A chipper's feed hopper hinges up from the cutter housing, and this is the hopper's end piece, which closes against it.

Heights are from drum axis level, widths from the centre line; the closing plane is the datum face.
- Housing: 122 mm wide, lower edge at -141.
- Hinge: axis at +42, 4 mm outside the closing plane, knuckles 20 mm across. The hopper's two knuckles fill 15.5 to 33.5 mm each side; the housing's start at 34.
- Feed trough behind: 96 mm wide inside, from -98 to +4.
- Two M8 screws in the housing at ±41, -131.
- Safety switch beside the housing: a 7 mm plunger, 69 mm off centre at -52. It must be held in when closed, and trips after 1.5 mm of release.

The hopper's weight and a push on its end press the part shut with up to 160 N m. Outdoor use, 2,000 a year.

Hinge, closing face, screws and switch all meet in one plane, so one flat plate does the job: 6 mm S235, laser cut, welded to the trough and powder coated.

A tongue 67 mm wide and 2 mm high reaches up to the hopper's knuckles and clears the fixed ones by 0.5 mm each side. The opening, 96 x 102 mm, matches the trough's inside. An ear stands 16 mm past one edge and presses the plunger. It is 94 mm below the hinge, so 1.5 mm of release comes at 0.9 degrees of lift.

At the bottom, two 9 mm slots open downward, so small height errors of the welded hinge do not matter.

If the sill bears 143 mm below the hinge, 160 N m pulls the hinge with 1.1 kN. That bends the plate 38 mm lower, at the trough's roof: 42 N m over 100 x 6 mm, about 70 MPa.

The model, in OpenSCAD:

```openscad
// Foot plate.

$fn = 96;

THROAT_T = 2;
HEAVY = 6;
M8_CLEAR = 9;
INSIDE = 110;
SIDE_R = 141;
HINGE_AT = [145, 42];
KNUCKLE_D = 20;
KNUCKLE_L = 18;
HINGE_W = 104;
LATCH_PITCH = 82;
THROAT_FLOOR = -100;
THROAT = [100, 104];
SWITCH_W = 30;
SWITCH_T = 16;
SWITCH_AT = -52;

function pair(pitch, y = 0) = [[-pitch / 2, y], [pitch / 2, y]];

HOUSING_W = INSIDE + 2 * HEAVY;

module rounded(size, r) {
    offset(r = r) offset(delta = -r) square(size, center = true);
}

// An outline about the y axis, from low to high.
module band(width, low, high, corner = 0) {
    translate([0, (low + high) / 2])
        if (corner > 0)
            rounded([width, high - low], corner);
        else
            square([width, high - low], center = true);
}

top = HINGE_AT[1] - KNUCKLE_D / 2;

// ear that presses the interlock's plunger
module ear() {
    translate([-HOUSING_W / 2, SWITCH_AT])
        rounded([2 * SWITCH_T, SWITCH_W], 4);
}

// open slots for the two screws
module slots() {
    for (p = pair(LATCH_PITCH, -SIDE_R))
        translate(p)
            hull()
                for (end = [-17, 17])
                    translate([0, end]) circle(d = M8_CLEAR);
}

linear_extrude(HEAVY)
    difference() {
        union() {
            band(HOUSING_W, 2 - SIDE_R, top - 2, 3);
            band(HINGE_W - 2 * KNUCKLE_L - 1, 0, top);  // carries the knuckles
            ear();
        }
        band(THROAT[0] - 2 * THROAT_T, THROAT_FLOOR + THROAT_T, THROAT_FLOOR + THROAT[1], 3);
        slots();
    }
```
